Close the front of a small electronics box on an outdoor robot. Heights are from the top of the plate that the box stands on, widths from the centre line.

Two 30 mm slotted posts stand at ±113 mm, with M5 nuts in their slots at 16 and 285 mm. The side panels are 2 mm thick, lie on the posts' outer faces and end level with the posts' front. A lid lies on the posts at 301 mm and reaches 2 mm beyond their front faces; your part must end beneath it. Inside are fanless computers that get their air elsewhere, so no opening is needed here. A foam dam 12 mm high stands on the plate, 6 mm behind the posts' front faces, and runs round the lowest computer and the cable opening. Leaves and thin shoots brush along it, and it gets rain and the hose. It must come off with a hex key. Quantity: five a year.

Nothing here needs a fold, so this is a flat rectangle of 2 mm 5052, laser-cut and powder coated against spray and rain. Two millimetres fills the lid's overhang exactly: the lid ends flush with the panel's face and covers its top edge, where rain would otherwise get in.

It is 260 mm wide, so it also covers the front edges of both side panels and leaves no gap beside them that faces forward. Its height is 300.5 mm. The missing half millimetre is at the bottom, so that coating or a rough edge can't hold the panel off its holes. This slot does face forward and lets in some water from the hose. The foam dam keeps that from the computer and the cable opening, and it can run out again through the slot.

Four 5.5 mm holes match the M5 nuts, which can slide a little in their slots. The corners are rounded by 1 mm, so that the coating holds on them.

CAD program (CadQuery, mm):

```python
"""Upper front panel, drawn flat: y is the height above the floor under the robot, and the top of the plate that the box stands on lies at y = 699."""

import cadquery as cq

SIDES = (-1, 1)
CLEAR = {3: 3.4, 4: 4.5, 5: 5.5, 6: 6.6, 8: 9}  # clearance holes by thread
POST = 30
UPPER_POST_Y = 113
LOWER_TOP = 699
UPPER_TOP = 1000
PANEL_T = 2
SCREW_IN = 16

PANEL_SCREW_Z = (LOWER_TOP + SCREW_IN, UPPER_TOP - SCREW_IN)


def end_panel(post_y, bottom, top, screws):
    return (
        cq.Workplane("XY", origin=(0, bottom, 0))
        .box(2 * (post_y + POST / 2 + PANEL_T), top - bottom, PANEL_T, centered=(True, False, False))
        .edges("|Z")
        .fillet(1)
        .faces(">Z")
        .workplane(origin=(0, 0, 0))
        .pushPoints([(side * post_y, z) for side in SIDES for z in screws])
        .hole(CLEAR[5])
    )


result = end_panel(UPPER_POST_Y, LOWER_TOP + 0.5, UPPER_TOP, PANEL_SCREW_Z)
```
